- Purpose: hold a winch's gearmotor, and carry one end of the turning drum so that the wire's pull stays off the gearhead's shaft.
- Datum: the drum-side face of the supporting arm, z towards the drum.
- Arm: 4 mm thick, 25 H7 bore, four 2.9 mm holes on a 33 mm circle.
- Gearhead: 22 mm diameter, 12 mm pilot, four M2.5 threads 4.5 mm deep on a 17 mm circle. Its 6 mm shaft stands 16 mm out of the face and must reach z = 25.
- Drum bearing: 25 × 37 × 7 mm, from z = 5 to 12; its inner ring is 28.8 mm outside.
- The drum starts at z = 5. Inside it, a space of 34 mm diameter is free up to z = 16.5.
- Loads at a landing: up to 140 N across the bearing and 4 N·m of motor reaction; also up to 205 N from the next winch's wire, which is tied to a collar on the gearhead, 22.5 mm off the axis at z = -17, and pulls towards the drum.
- Dry indoor use; eight a year.

The bearing has to sit around the gearhead, which leaves little wall: 22.4 mm bore inside, 24.99 mm seat outside, 1.3 mm between. Bearing seat, arm spigot and gearhead pilot must share one axis, so the cup is turned from 6061 bar.

The gearhead's face sits at z = 9, which puts the shaft's end at 25. It is screwed to a 3 mm end wall. The 4 N·m loads each of its four screws with 4 / (4 × 0.0085) = 118 N. Their 2.5 mm heads stand in the drum's 4.5 mm deep space. The wire tied to the gearhead pulls 34.4 mm at most from the middle of its face, and so tilts it with up to 205 × 0.0344 = 7.05 N·m. That adds at most 2 × 7.05 / (4 × 0.0085) = 415 N of tension in one screw; an M2.5 screw in A2-70 stainless yields at about 1500 N.

A 40 mm flange, 4 mm thick, takes four M2.5 threads for the screws through the arm, and stops 1 mm short of the drum. The bearing's shoulder is 28 mm across, below the inner ring's 28.8, so it touches nothing that turns.

The model, in build123d:

```python
"""Motor cup. z = 0 lies 21 mm from the arm's drum-side face, towards the drum."""

import math
from build123d import *

ARM_CLEAR = 2.7
WINCH_HALF = 25
ARM_T = 4
ARM_IN = WINCH_HALF - ARM_T
CUP_FLANGE_D, CUP_FLANGE_T, CUP_SCREW_R = 40, 4, 16.5
CUP_PILOT, CUP_BORE, CUP_SHOULDER, CUP_WALL = 25, 22.4, 28, 3  # cup inside the drum
DRUM_FROM = -16
GEAR_PILOT, GEAR_SCREW_R = 12, 8.5
DRUM_BEARING = (25, 37, 7, 28.8)  # 6805
SLIP, SNUG = 0.02, 0.01  # off the shaft: for pilots, and for a bearing's ring that slides on
CUP_END = DRUM_FROM + DRUM_BEARING[2]
GEAR_FACE = CUP_END - CUP_WALL


def polar(r, angle):
    return r * math.cos(math.radians(angle)), r * math.sin(math.radians(angle))


def half_section(steps):
    """Outline for a revolve about z, from (diameter, z) corners."""
    with BuildSketch(Plane.XZ) as sketch:
        Polygon(*[(d / 2, z) for d, z in steps], align=None)
    return sketch.sketch


CUP_SCREWS = [polar(CUP_SCREW_R, a) for a in range(45, 360, 90)]
GEAR_SCREWS = [polar(GEAR_SCREW_R, a) for a in range(0, 360, 90)]
CUP_FLANGE_TO = CUP_FLANGE_T - ARM_IN
CUP_NOSE = [(CUP_PILOT - 1, CUP_END), (CUP_PILOT - SNUG, CUP_END - 0.5), (CUP_PILOT - SNUG, DRUM_FROM), (CUP_SHOULDER, DRUM_FROM), (CUP_SHOULDER, CUP_FLANGE_TO), (CUP_FLANGE_D, CUP_FLANGE_TO)]
CUP_TAIL = [(CUP_PILOT - 1, -WINCH_HALF), (CUP_PILOT - SLIP, 0.5 - WINCH_HALF), (CUP_PILOT - SLIP, -ARM_IN), (CUP_FLANGE_D, -ARM_IN)]
CUP_INSIDE = [(CUP_BORE, -WINCH_HALF), (CUP_BORE, GEAR_FACE), (GEAR_PILOT + 0.6, GEAR_FACE), (GEAR_PILOT, GEAR_FACE + 0.3), (GEAR_PILOT, CUP_END)]

with BuildPart() as cup:
    revolve(half_section(CUP_NOSE + CUP_TAIL[::-1] + CUP_INSIDE), Axis.Z)
    with Locations(*[(x, y, CUP_FLANGE_TO) for x, y in CUP_SCREWS]):
        Hole(2.5 / 2, CUP_FLANGE_T)
    with Locations(*[(x, y, CUP_END) for x, y in GEAR_SCREWS]):
        Hole(ARM_CLEAR / 2, CUP_WALL)

result = cup.part
```
